- Two of these plates form a double lever that turns a glass-carrying frame about its spindle.
- Datum: the spindle's axis.
- Hub: a round seat of 46 mm passes through each plate; all torque goes into it.
- Actuator: its rod eye, 22 mm wide, sits between the two plates on a 12 mm pin, 125 mm from the datum.
- Load: the actuator pushes or pulls with 6 kN, shared by both plates. If the frame is blocked, this acts square to the lever.
- Motion: 95° of turn, slow, a few dozen times a day.
- Environment: indoors.
- Needed: 120 a year.

Each plate sees 3 kN at 125 mm, or 375 Nm. A flat profile does this, so it is laser-cut from 6 mm S235, welded to the hub and powder coated.

The outline follows the bending moment: a 32 mm radius round the hub, a 17 mm radius round the pin, and straight tangents between. Just outside the hub seat the plate is about 58 mm deep, and the stress there is about 90 MPa. The pin presses on its hole with 3,000 / (12 × 6) = 42 MPa.

A 50 × 12 mm slot lies on the centre line, where bending stresses the metal least. At its inner end the bending of the whole plate gives about 80 MPa. The two strips beside the slot also carry 1.5 kN of shear each along its 38 mm of straight edge, which bends them by 1,500 × 0.019 = 28.5 Nm. On a strip 20 mm deep that adds about 70 MPa. The sum, about 150 MPa, is the highest stress in the plate; S235 yields at 235 MPa.

The hub hole is 46.2 mm, so that the plate slips over its seat before welding. Welding can pull the two plates out of line, so the eyes are laser-cut at 11 mm, and drilled and reamed together afterwards to the 12 mm that the program shows.

CAD program (FreeCAD, mm):

```python
"""Lever plate."""

import math
import FreeCAD as App
import Part
from FreeCAD import Vector

MEDIUM = 6
PIN_D = 12
LEVER_SPIGOT = 46
LEVER_R = 125

big, small = 32, 17
lean = math.asin((big - small) / LEVER_R)
s, c = math.sin(lean), math.cos(lean)


def rounded_plate(p1, p2, p3, p4, left, right):
    """Plate with sides p1-p2 and p3-p4, and end arcs through right and left."""
    wire = Part.Wire([
        Part.LineSegment(p1, p2).toShape(),
        Part.Arc(p2, right, p3).toShape(),
        Part.LineSegment(p3, p4).toShape(),
        Part.Arc(p4, left, p1).toShape(),
    ])
    return Part.Face(wire).extrude(Vector(0, 0, MEDIUM))


plate = rounded_plate(
    Vector(big * s, -big * c, 0),
    Vector(LEVER_R + small * s, -small * c, 0),
    Vector(LEVER_R + small * s, small * c, 0),
    Vector(big * s, big * c, 0),
    Vector(-big, 0, 0),
    Vector(LEVER_R + small, 0, 0),
)
spigot = Part.makeCylinder(LEVER_SPIGOT / 2 + 0.1, MEDIUM)
pin = Part.makeCylinder(PIN_D / 2, MEDIUM, Vector(LEVER_R, 0, 0))

slot_x, slot_r = 72, 12 / 2
half = 50 / 2 - slot_r
slot = rounded_plate(
    Vector(slot_x - half, -slot_r, 0),
    Vector(slot_x + half, -slot_r, 0),
    Vector(slot_x + half, slot_r, 0),
    Vector(slot_x - half, slot_r, 0),
    Vector(slot_x - half - slot_r, 0, 0),
    Vector(slot_x + half + slot_r, 0, 0),
)

result = plate.cut(spigot).cut(pin).cut(slot)
Part.show(result)
```
